- Holds the stump of a below-knee amputee in an artificial leg, and passes his weight to the leg's outer wall.
- Datum: the side-to-side line of two 4 mm countersunk rivets with 8 mm heads of 90 degrees. They come from inside and hold straps. On this line the outer wall's inner face is 45.5 mm from the middle.
- The wall is formed hot on this part afterwards.
- A 3.5 mm foam liner lies inside. A plaster cast of the stump is supplied.
- The stump presses down with 2,240 N at worst. The tendon below the kneecap, 44 mm above the datum, can bear the most of it; the flesh beside the shin crest and the flare under the knee share the load. Shin crest and fibular head can't bear any.
- Kneecap and hamstrings must move freely.
- The stump is drawn in by a sock, which leaves the leg 139 mm below the datum.
- 16,000 a year, each for another wearer.

Since no two are alike, a hard mould makes no sense. HDPE sheet is vacuum formed on the wearer's cast, and the plaster is broken out, so hollows and undercuts are allowed. The wall is 4 mm and is backed by the leg's wall, except behind the pads and toward its lower end.

Load goes where the stump bears it. A bar presses in 6.5 mm at the tendon, and a 4 mm pad behind the knee keeps the tendon on it. Two 4 mm pads beside the shin crest and one of 3 mm on the fibula's shaft leave the tender bone free between them.

The brim is milled. In front it dips to 91 mm above the rivets for the kneecap, between ears of 118 and 116 mm. At the back it falls to 40 mm for the hamstrings. The lower end, 93 mm below the rivets, narrows and stays open for the sock. Countersinks set the rivet heads 0.3 mm under the face, so the liner lies smooth.

The part in CadQuery (millimetres):

```python
"""Socket of a left leg. It is vacuum formed on the stump's carved cast, and is open below for the sock's tail.

Z = 0 is the floor under the foot. The rivets' line lies at Y = 5 and Z = 407, with its middle at X = -1. The wearer faces -Y, and his outer side is +X.
The shank is the leg's outer wall. Its lower end grips the stub, which is the foot's rubber top with a wooden ankle block inside.
A leather band goes round the shank at the rivets, and a leather cuff round the thigh.
"""

import math
from itertools import pairwise
import cadquery as cq

TOE_OUT = 20
ANKLE_Z = 60  # underside of the ankle block
SHANK_END = 66
STUB_TOP = 120
STUB_BASE, STUB_TIP = (62, 70), (43, 50)  # across and along the foot: a cone of 9 degrees, on which the shank bears
SCREW_Z = 76
SHANK_WALL = 4
SOCKET_WALL = 4
WAIST_Z, WAIST_WALL, CALF_Z = 132, 8, 246  # below the calf the hot pipe is gathered, and is thickest where it is narrowest and a step bends it most
WALLS = [(ANKLE_Z, SHANK_WALL), (STUB_TOP, WAIST_WALL), (WAIST_Z, WAIST_WALL), (156, 7), (202, 5), (CALF_Z, SHANK_WALL)]  # height and wall
KNEE_Y = 5
BAND_X, BAND_Z, BAND_R, BAND_WIDTH = -1, 407, 49.5, 18
BAND_TAPER = 0.06  # of the shank under the band
UNDER_BAND = [(BAND_Z + up, BAND_R + up * BAND_TAPER) for up in (-BAND_WIDTH / 2, BAND_WIDTH / 2)]  # height and radius
SOCKET_GRIP = 0.03  # the shank is formed hot on the socket, which is full of plaster, and cools tight on it
STUB_GRIP = 0.3  # its end shrinks this far into the stub's rubber
RIM_FLARE, RIM_RADIUS = 1.2, 1.8  # the edge is turned out and buffed round, so that it can't cut the instep
ANKLE_FIT = [(SHANK_END + RIM_RADIUS, RIM_FLARE), *((z, -STUB_GRIP) for z in (SHANK_END + 8, SCREW_Z, STUB_TOP - 8, STUB_TOP))]  # height, room round the stub
GROOVE_Z = 451
SHANK = [  # height, inner side, outer side, front, back, turn
    (WAIST_Z, -28.7, 28.7, -32, 32.2, 18),  # the waist, which the stub can't pass
    (156, -29.8, 31.5, -32.8, 36, 10),
    (202, -31.1, 38, -34.5, 41, 0),
    (CALF_Z, -32.3, 42.5, -36.2, 45, 0),
    (288, -33.4, 45, -37.5, 47, 0),
    (330, -34.8, 46.2, -38.8, 48.4, 0),
    (368, -39.5, 47.2, -40.5, 50.4, 0),
    (385, -45, 47.6, -42.2, 52.5, 0),
    *((z, BAND_X - r, BAND_X + r, KNEE_Y - r, KNEE_Y + r, 0) for z, r in UNDER_BAND),
    (430, -56.5, 50.5, -49.5, 56.5, 0),
    (440, -60, 51.5, -53, 57.5, 0),
    (445, -61, 52, -53.3, 58, 0),
    (GROOVE_Z, -61.3, 52.4, -51.8, 59.2, 0),  # the rear brim flares
    (457, -62.2, 53.4, -56, 60.4, 0),
    (466, -63.4, 55.2, -60.6, 61.2, 0),
    (478, -64.6, 56.6, -63, 61, 0),  # the crown of the knee
    (489, -63.8, 57, -62, 60, 0),
    (499, -60.6, 56.6, -58.6, 58.5, 0),
    (511, -55.4, 55, -53, 56, 0),
    (535, -44, 50.5, -43, 50, 0),  # the ears lean in under the cuff
]
SOCKET_END = [(314, 11.5), (330, 5.5), (355, 1.2), (375, 0)]  # height, room to the shank: the socket narrows to an open end
PADS = [  # degrees from the front to the outer side, height, half its angle, half its height, depth
    (0, GROOVE_Z, 55, 15, 6.5),  # the bar, on the tendon under the kneecap
    (180, 428, 55, 20, 4),  # behind the knee: it keeps the tendon on the bar
    (-42, 385, 34, 48, 4),  # the shin's inner face
    (42, 385, 34, 48, 4),  # the muscle beside the crest
    (110, 365, 36, 32, 3),  # the fibula's shaft, below its head
]
STUMP_POINTS, STUMP_STEP = 48, 3
BRIM = [(-170, 456), (-152, 452), (-135, 447), (-125, 462), (-117, 496), (-105, 518), (-83, 525), (-60, 520), (-39, 509), (-20, 500.5), (0, 498)]
BRIM += [(20, 499.5), (41, 505.5), (61, 516), (84, 523), (106, 517), (118, 497), (127, 464), (137, 451), (157, 454), (178, 457), (190, 456)]
RIVET_HOLE = 4.2
STUD_HEAD, STUD_SUNK = 8, 0.3  # its countersunk head lies below the socket's face, under the unbroken foam


def blend(rows, step, sideways=1):
    """Rows at even steps, on curves that pass through the given ones and never overshoot them; with sideways 0, at even heights."""
    spans = [math.hypot(b[0] - a[0], sideways * max(abs(v - u) for u, v in zip(a[1:5], b[1:5]))) for a, b in pairwise(rows)]
    rates = [[(v - u) / h for u, v in zip(a, b)] for (a, b), h in zip(pairwise(rows), spans)]
    slopes = [rates[0], *([2 * p * q / (p + q) if p * q > 0 else 0 for p, q in zip(a, b)] for a, b in pairwise(rates)), rates[-1]]
    out, count = [], round(sum(spans) / step)
    for i in range(count):
        s, k = i * sum(spans) / count, 0
        while s > spans[k]:
            s, k = s - spans[k], k + 1
        t, h = s / spans[k], spans[k]
        out.append([(1 + 2 * t) * (1 - t) ** 2 * a + t * (1 - t) ** 2 * h * p + t * t * (3 - 2 * t) * b + t * t * (t - 1) * h * q for a, b, p, q in zip(rows[k], rows[k + 1], slopes[k], slopes[k + 1])])
    return [*out, list(rows[-1])]


def turned(x, y, angle):
    """A level vector, swung about Z."""
    t = math.radians(angle)
    return cq.Vector(x * math.cos(t) - y * math.sin(t), x * math.sin(t) + y * math.cos(t), 0)


def contour(ring):
    """A smooth closed curve through a ring of points."""
    return cq.Edge.makeSpline(ring, periodic=True, parameters=list(range(len(ring) + 1)))


def lofted(rings):
    return cq.Solid.makeLoft([cq.Wire.assembleEdges([contour(ring)]) for ring in rings])


def inset(rings, wall):
    """The rings of the surface that lies one wall further in, each at its old height."""
    out = []
    for i, ring in enumerate(rings):
        below, above = rings[max(i - 1, 0)], rings[min(i + 1, len(rings) - 1)]
        normals = [(ring[(k + 1) % len(ring)] - ring[k - 1]).cross(above[k] - below[k]).normalized() for k in range(len(ring))]
        out.append([p - cq.Vector(n.x, n.y, 0) * (wall / (n.x**2 + n.y**2)) for p, n in zip(ring, normals)])
    return out


def oval(z, x0, x1, y0, y1, turn=0, count=16):
    """A level oval between four sides, anticlockwise from the back; turn swings it about its middle."""
    middle = cq.Vector((x0 + x1) / 2, (y0 + y1) / 2, z)
    angles = [math.radians(90 + 360 * k / count - turn) for k in range(count)]
    return [middle + turned((x1 - x0) / 2 * math.cos(t), (y1 - y0) / 2 * math.sin(t), turn) for t in angles]


def row_at(rows, z):
    """The row at that height, straight between its neighbours."""
    low, high = next(pair for pair in pairwise(rows) if pair[1][0] >= z)
    return [u + (v - u) * (z - low[0]) / (high[0] - low[0]) for u, v in zip(low, high)]


def stub_radii(z, less=0):
    """Half the stub's width and length at that height."""
    return [(u + (v - u) * (z - ANKLE_Z) / (STUB_TOP - ANKLE_Z)) / 2 - less for u, v in zip(STUB_BASE, STUB_TIP)]


def shank_wall(z):
    return row_at(WALLS, min(z, CALF_Z))[1]


def shank_rows(step=3):
    radii = [(z, *stub_radii(z, -shank_wall(z) - room)) for z, room in ANKLE_FIT]
    return blend([*((z, -a, a, -b, b, TOE_OUT) for z, a, b in radii), *SHANK], step)


def hump(share):
    """1 at 0, and smoothly down to nothing at -1 and 1."""
    return math.cos(math.pi / 2 * share) ** 2 if abs(share) < 1 else 0


def socket_room(z, angle, pads):
    """How far the socket stands in from the shank, at that height and that angle from the front."""
    narrowing = row_at(blend(SOCKET_END, 1, sideways=0), z)[1] if z < SOCKET_END[-1][0] else 0
    return narrowing + sum(depth * hump(((angle - turn + 180) % 360 - 180) / wide) * hump((z - height) / high) for turn, height, wide, high, depth in pads)


def socket_outside(rows, pads):
    """The socket's outside is the shank's inside, but for its pads and its lower end."""
    heights = range(SOCKET_END[0][0], SHANK[-1][0], STUMP_STEP)
    rings = inset([oval(*row_at(rows, z), STUMP_POINTS) for z in heights], SHANK_WALL - SOCKET_GRIP)
    angles = [360 * k / STUMP_POINTS - 180 for k in range(STUMP_POINTS)]
    return [[p + turned(0, socket_room(p.z, angle, pads), angle) for p, angle in zip(ring, angles)] for ring in rings]


def above_brim():
    """All that the milling cutter takes off, which is held level and toward the middle of the knee."""
    line = blend(BRIM, 3)[:-1]
    rings = [[cq.Vector(BAND_X, KNEE_Y, z) + turned(0, -radius, angle) for angle, z in line] for radius in (30, 80)]
    return cq.Solid.extrudeLinear(cq.Face.makeRuledSurface(*(contour(ring) for ring in rings)), cq.Vector(0, 0, 120))


def stud_seat(side, above=0):
    """On the socket's inner face, with Z pointing into the socket."""
    x = BAND_R - SHANK_WALL - SOCKET_WALL - above
    return cq.Plane(origin=(BAND_X + side * x, KNEE_Y, BAND_Z), xDir=(0, 0, 1), normal=(-side, 0, 0))


SIDES = (-1, 1)  # inner, outer

socket_rings = socket_outside(shank_rows(0.5), PADS)
stump_rings = inset(socket_rings, SOCKET_WALL)

part = cq.Workplane(obj=lofted(socket_rings)).cut(cq.Workplane(obj=lofted(stump_rings))).cut(cq.Workplane(obj=above_brim()))

for side in SIDES:
    part = (
        part.copyWorkplane(cq.Workplane(stud_seat(side, 1)))
        .pushPoints([(0, 0)])
        .cskHole(RIVET_HOLE, STUD_HEAD + 2 * (STUD_SUNK + 1), 90, depth=2 * SOCKET_WALL)
    )

result = part
```
